Body of a fire monitor's water swivel, with its worm drive; 400 a year, two to a monitor: one upright for pan, one on its side for elevation, where 225° from +x points down. Sizes in mm; z is the swivel's axis, z = 0 the worm's plane.

- Pipe flange at z = 80: pilot 87.85, 11 long; 4 mm dowel at +x and eight M6, from 22.5°, on a 120 circle.
- Sleeve inside: 89.55 land, z = 49.5 to 68. Hold the water here; leaks must show outside.
- Bearing 125 × 18, z = 26 to 44; next to it on the sleeve a 110 mm shim and a circlip, to z = 48.
- Screwed cover: rim z = −48, pilot 146, thread M144 × 2; an M5 screw from −y locks it, in its groove at z = −40 to −33.
- Worm wheel: 140 across; its stop dogs reach 68 from the axis, z = 10.5 to 24.5.
- Worm: x = 82, along y; bearings 35 × 10 from y = −46 and 28, between two circlips, with a 1 mm shim outside the first. A plug closes the tube, y = −64 to −50, with an M6 set screw at y = −59; M6 grease nipple at y = 0.
- Gear motor face y = 84: pilot 35 in line with the worm, four M6 on 104 round x = 100.
- Switch cover at y = −86, x = ±25, z = −12 to 32; behind it two M8 × 1 switches (x = ±8, z = 20.5) and a 6 mm stop pin (z = 13). Two M5 screws hold the cover, at x = ±16, z = −5.5.

Outdoors. 2.4 MPa test, 15 kN thrust, 130 N m.

The body joins a round gear room, a cross tube, a motor plate and a switch pad. Milling that from a block would turn most of it to chips, and 400 a year carry a wax tool, so it is investment cast in 304 and machined where parts fit.

The gear room is bored 141.8 mm, so the 140 mm wheel passes, inside a 160 mm belt. The worm tube is 50 mm outside, with one 35 mm bore right through for both bearings and the motor's pilot, which keeps them in line.

Two O-ring grooves, 95.7 mm across, hold the water. A 2 mm weep hole leaves from a relief between them, so a leak shows outside. Round the grooves the neck is 112 mm: 2.4 × 95.7 / (112 − 95.7) = 14 MPa at test.

Behind the 13 mm flange the neck is turned down, to give the M6 taps 12 mm to run out. They reach in to 120 − 6 = 114 mm, so a neck of 114 mm would leave them no clearance; at 112 mm they pass it by 1 mm. The rims of the machined faces are broken 0.5 mm.

The model, in CadQuery:

```python
"""Swivel housing."""

import math
import cadquery as cq

PITCH = {3: 0.5, 4: 0.7, 5: 0.8, 6: 1, 16: 2}
EDGE = 0.5  # broken edges and lead-ins
GROOVE_W = 4.8
THIN_GROOVE_W = 2.8
THIN_GROOVE_DEPTH = 1.5
SEAL_BORE = 88
SWIVEL_GROOVE_D = 95.7
SWIVEL_BORE = 90
LEAD_IN = 2  # length of the 20 degree cones that the rings pass
DOWEL_D = 4
DOWEL_L = 10
DOWEL_OUT = 4
FLANGE_D, FLANGE_PCD, FLANGE_SCREWS, FLANGE_PHASE = 135, 120, 8, 22.5
HOUSING_MOUTH, BELT_TOP, SHOULDER_Z, NECK_TOP, HOUSING_TOP = -48, 28, 55, 67, 80
BELT_D, BODY_D, NECK_D = 160, 151, 112  # the flange's M6 taps run out 1 mm clear of the neck
SKIRT_D, SKIRT_Z = 158, -32  # the step round the belt, on the cover's side
COVER_PILOT = 146
COVER_THREAD = 144
COVER_GROOVE_Z = -40
COVER_THREAD_Z = -33
GEAR_ROOM_D = 141.8
GEAR_ROOM_Z = -19
SHIM_ROOM_D = 112
CLIP_ROOM_TOP = 49.5
LOCK_Z = (COVER_GROOVE_Z + COVER_THREAD_Z) / 2
BEARING_D = 125
BEARING_W = 18
INNER_BEARING_Z = 26
SPIGOT_END = 68
WEEP_Z = 59
WEEP_LAND = 5.2
SEAL_Z = [WEEP_Z + side * (WEEP_LAND + GROOVE_W) / 2 for side in (-1, 1)]
WEEP_D, WEEP_TURN = 2, 225  # in the middle of the land between the two water seals, underneath on the elevation swivel: a leak shows, and misses the gears
WEEP_RELIEF_D, WEEP_RELIEF_W = 91.5, 3  # this groove leads a leak to the hole, and keeps the hole's edge off the spigot; no ring crosses it
CLIP_T = 3
SHIM_T = 1
BEARING_TOP = INNER_BEARING_Z + BEARING_W
CENTRES = 82
WORM_BEARING_D, WORM_BEARING_W = 35, 10  # 6003
WORM_SHOULDERS = (-36, 28)
PLUG_Y = -59
STOP_Z = 13
STOP_HOLE = 5.97  # reamed undersize, so that the pin stays tight under its knocks
WORM_TUBE_D, WORM_TUBE_END, PLATE_Y, PLATE_T = 50, -65, 84, 8
BORE_CLIP_D = 37
BORE_CLIP_GROOVE_W = 1.6
NIPPLE_BOSS_D, NIPPLE_BOSS_H, PLATE_BEAD = 16, 27, 4
PAD_Y, PAD_W, PAD_Z = -86, 50, (-12, 32)
SENSORS = ((-8, 20.5), (8, 20.5))  # x and z: one on each side of the stop pin, for the dog that comes from that side
SENSOR_D = 8
SENSOR_FACE = 68.5
SWITCH_SCREW_X = 16
SWITCH_SCREW_Z = -5.5
SWITCH_TAP_L = 10
FRAME, FRAME_R, FRAME_PCD, SHAFT_OFFSET = 90, 6, 104, 18


def sin(degrees):
    return math.sin(math.radians(degrees))


def cos(degrees):
    return math.cos(math.radians(degrees))


def tan(degrees):
    return math.tan(math.radians(degrees))


LEAD_OUT = 2 * LEAD_IN * tan(20)  # what a lead-in adds to a diameter


def half_section(*corners):
    """Half of a round piece, on the XZ plane. A corner is (diameter, z) or (diameter, z, chamfer)."""
    points = [cq.Vector(c[0] / 2, c[1], 0) for c in corners]
    outline = []
    for k, (corner, point) in enumerate(zip(corners, points)):
        sides = (points[k - 1], points[(k + 1) % len(points)])
        outline += [point + (side - point).normalized() * corner[2] for side in sides] if len(corner) > 2 else [point]
    return cq.Workplane("XZ").polyline([(p.x, p.y) for p in outline]).close()


def groove(root, outside, middle, width=GROOVE_W):
    return half_section((root, middle - width / 2), (outside + 1, middle - width / 2), (outside + 1, middle + width / 2), (root, middle + width / 2)).revolve()


def inner_groove(root, middle, width=GROOVE_W):
    return cq.Workplane("XY", origin=(0, 0, middle - width / 2)).circle(root / 2).extrude(width)


def blind_hole(d, depth):
    """A drilled hole from z = 0 down, with the drill's point."""
    return half_section((0, 1), (d, 1), (d, -depth), (0, -depth - d / 2 / tan(59))).revolve()


def tap_drill(d):
    return round(d - PITCH[d], 1)


def tapped_hole(d, depth):
    """A blind thread from z = 0 down, with its tap drill two pitches deeper."""
    thread = cq.Workplane("XY").circle(d / 2).extrude(-depth)
    return blind_hole(tap_drill(d), depth + 2 * PITCH[d]).union(thread)


def dowel_seat():
    return blind_hole(DOWEL_D, DOWEL_L - DOWEL_OUT + 1)


def along_worm(y):
    """A plane across the worm's axis, its normal toward the motor."""
    return cq.Plane(origin=(CENTRES, y, 0), xDir=(1, 0, 0), normal=(0, 1, 0))


PAD_FACE = cq.Plane(origin=(0, PAD_Y, 0), xDir=(1, 0, 0), normal=(0, -1, 0))  # its y is the swivel's z


def motor_plate():
    """Its back lies on z = 0, with the bead round the worm tube."""
    frame = (
        cq.Workplane("XY")
        .center(SHAFT_OFFSET, 0)
        .rect(FRAME, FRAME)
        .extrude(PLATE_T, both=True)
        .edges("|Z")
        .fillet(FRAME_R)
    )
    return (
        half_section((0, -PLATE_BEAD), (WORM_TUBE_D, -PLATE_BEAD), (WORM_TUBE_D + 2 * PLATE_BEAD, 0),
                     (2 * FRAME, 0), (2 * FRAME, PLATE_T), (0, PLATE_T))
        .revolve()
        .intersect(frame)
    )


def housing_body():
    """The housing's cast outside, solid."""
    belt, barrel = BELT_D / 2, BODY_D / 2
    body = (
        cq.Workplane("XZ")
        .moveTo(0, HOUSING_MOUTH)
        .lineTo(SKIRT_D / 2, HOUSING_MOUTH)
        .lineTo(SKIRT_D / 2, SKIRT_Z - 1)
        .lineTo(belt, SKIRT_Z)
        .lineTo(belt, BELT_TOP - 2)
        .tangentArcPoint((belt - 2, BELT_TOP), relative=False)
        .lineTo(barrel + 2, BELT_TOP)
        .tangentArcPoint((barrel, BELT_TOP + 2), relative=False)
        .lineTo(barrel, SHOULDER_Z - 5)
        .tangentArcPoint((barrel - 5, SHOULDER_Z), relative=False)
        .lineTo(FLANGE_D / 2, SHOULDER_Z)
        .lineTo(FLANGE_D / 2, HOUSING_TOP)
        .lineTo(0, HOUSING_TOP)
        .close()
        .revolve()
    )
    # worm tube
    tube = cq.Workplane(along_worm(WORM_TUBE_END)).circle(WORM_TUBE_D / 2).extrude(PLATE_Y - PLATE_T - WORM_TUBE_END)
    body = body.union(tube).edges("%BSPLINE").fillet(2.5)
    body = body.union(cq.Workplane(obj=motor_plate().val().moved(along_worm(PLATE_Y - PLATE_T).location)))
    # nipple boss, blended into the tube
    boss = cq.Workplane("YZ", origin=(CENTRES, 0, 0)).circle(NIPPLE_BOSS_D / 2).extrude(NIPPLE_BOSS_H)
    tube_side = CENTRES + WORM_TUBE_D / 2
    body = (
        body.union(boss)
        .edges(cq.selectors.BoxSelector((tube_side - 5, -10, -10), (tube_side + 1, 10, 10), boundingbox=True))
        .fillet(1)
    )
    # switch pad, blended into the belt
    pad = (
        cq.Workplane(PAD_FACE)
        .center(0, sum(PAD_Z) / 2)
        .rect(PAD_W, PAD_Z[1] - PAD_Z[0])
        .extrude(-PAD_W / 3)
        .edges("|Y")
        .fillet(2)
    )
    return (
        body.union(pad)
        .edges(cq.selectors.BoxSelector((-PAD_W / 2 - 1, PAD_Y + 1, PAD_Z[0] - 1), (PAD_W / 2 + 1, PAD_Y + 20, PAD_Z[1] + 1), boundingbox=True))
        .fillet(0.8)
    )


PILOT_SEAL_D = WORM_BEARING_D + 2 * THIN_GROOVE_W  # the rebate for the gearhead's ring
HOUSING_BORE = ((COVER_PILOT + 0.6 * LEAD_OUT, HOUSING_MOUTH), (COVER_PILOT, HOUSING_MOUTH + 0.6 * LEAD_IN),
                (COVER_PILOT, COVER_THREAD_Z - 1), (COVER_THREAD, COVER_THREAD_Z), (COVER_THREAD, GEAR_ROOM_Z), (GEAR_ROOM_D, GEAR_ROOM_Z), (GEAR_ROOM_D, INNER_BEARING_Z),
                (BEARING_D, INNER_BEARING_Z, 1), (BEARING_D, BEARING_TOP), (SHIM_ROOM_D, BEARING_TOP, EDGE), (SHIM_ROOM_D, CLIP_ROOM_TOP, CLIP_T),
                (SWIVEL_BORE, CLIP_ROOM_TOP, EDGE), (SWIVEL_BORE, SPIGOT_END + 1), (SEAL_BORE, SPIGOT_END + 2),
                (SEAL_BORE, HOUSING_TOP - LEAD_IN), (SEAL_BORE + LEAD_OUT, HOUSING_TOP))
WORM_BEARINGS = (WORM_SHOULDERS[0] - WORM_BEARING_W, WORM_SHOULDERS[1])
WORM_STOPS = (WORM_BEARINGS[0] - SHIM_T, WORM_BEARINGS[1] + WORM_BEARING_W)  # a circlip takes the thrust at each
WEEP = cq.Plane(origin=(NECK_D / 2 * cos(WEEP_TURN), NECK_D / 2 * sin(WEEP_TURN), WEEP_Z),
                xDir=(0, 0, 1), normal=(cos(WEEP_TURN), sin(WEEP_TURN), 0))


def worm_bore():
    floor = PLATE_Y - THIN_GROOVE_DEPTH
    bore = half_section((0, WORM_TUBE_END), (WORM_BEARING_D + 2 * EDGE, WORM_TUBE_END), (WORM_BEARING_D, WORM_TUBE_END + EDGE), (WORM_BEARING_D, floor, EDGE),
                        (PILOT_SEAL_D, floor), (PILOT_SEAL_D, PLATE_Y), (0, PLATE_Y)).revolve()
    for stop, outward in zip(WORM_STOPS, (-1, 1)):
        bore = bore.union(cq.Workplane("XY", origin=(0, 0, stop)).circle(BORE_CLIP_D / 2).extrude(outward * BORE_CLIP_GROOVE_W))
    return bore


housing = housing_body()
housing = housing.cut(half_section((0, HOUSING_MOUTH), *HOUSING_BORE, (0, HOUSING_TOP)).revolve())
housing = housing.cut(groove(NECK_D, FLANGE_D, (SHOULDER_Z + NECK_TOP) / 2, NECK_TOP - SHOULDER_Z))

# the rim of each machined face is broken: mouth, both sides of the flange, motor plate, end of the worm tube, and switch pad
for level in (HOUSING_MOUTH, NECK_TOP, HOUSING_TOP):
    face = housing.faces("|Z").filter(lambda f: abs(f.Center().z - level) < 0.1).val()
    housing = housing.newObject(face.outerWire().Edges()).chamfer(EDGE)
for level in (PLATE_Y, WORM_TUBE_END, PAD_Y):
    face = housing.faces("|Y").filter(lambda f: abs(f.Center().y - level) < 0.1).val()
    housing = housing.newObject(face.outerWire().Edges()).chamfer(EDGE)

housing = housing.cut(
    cq.Workplane("XY", origin=(0, 0, NECK_TOP))
    .polarArray(FLANGE_PCD / 2, FLANGE_PHASE, 360, FLANGE_SCREWS)
    .circle(3)
    .extrude(HOUSING_TOP - NECK_TOP)
)
housing = housing.cut(dowel_seat().translate((FLANGE_PCD / 2, 0, HOUSING_TOP)))

# the two water seals, and the weep between them
for z in SEAL_Z:
    housing = housing.cut(inner_groove(SWIVEL_GROOVE_D, z))
housing = housing.cut(inner_groove(WEEP_RELIEF_D, WEEP_Z, WEEP_RELIEF_W))
housing = housing.cut(cq.Workplane(WEEP).circle(WEEP_D / 2).extrude(-((NECK_D - SWIVEL_BORE) / 2 + 1)))

# one bore in line takes the worm's bearings, its plug and the gearhead's pilot
housing = housing.cut(cq.Workplane(obj=worm_bore().val().moved(along_worm(0).location)))
housing = housing.cut(
    cq.Workplane(along_worm(PLATE_Y))
    .center(SHAFT_OFFSET, 0)
    .polarArray(FRAME_PCD / 2, 45, 360, 4)
    .circle(3)
    .extrude(-PLATE_T)
)

# grease nipple and the plug's set screw
housing = housing.cut(
    cq.Workplane("YZ", origin=(CENTRES, 0, 0))
    .pushPoints([(0, 0), (PLUG_Y, 0)])
    .circle(3)
    .extrude(NIPPLE_BOSS_H)
)

# stop pin, limit switches, their box, and the cover's lock screw
for d, places in ((STOP_HOLE, [(0, STOP_Z)]), (SENSOR_D, SENSORS), (5, [(0, LOCK_Z)])):
    housing = housing.cut(cq.Workplane(PAD_FACE).pushPoints(places).circle(d / 2).extrude(PAD_Y + SENSOR_FACE))
for x in (-SWITCH_SCREW_X, SWITCH_SCREW_X):
    place = PAD_FACE.location * cq.Location((x, SWITCH_SCREW_Z, 0))
    housing = housing.cut(cq.Workplane(obj=tapped_hole(5, SWITCH_TAP_L).val().moved(place)))

result = housing
```
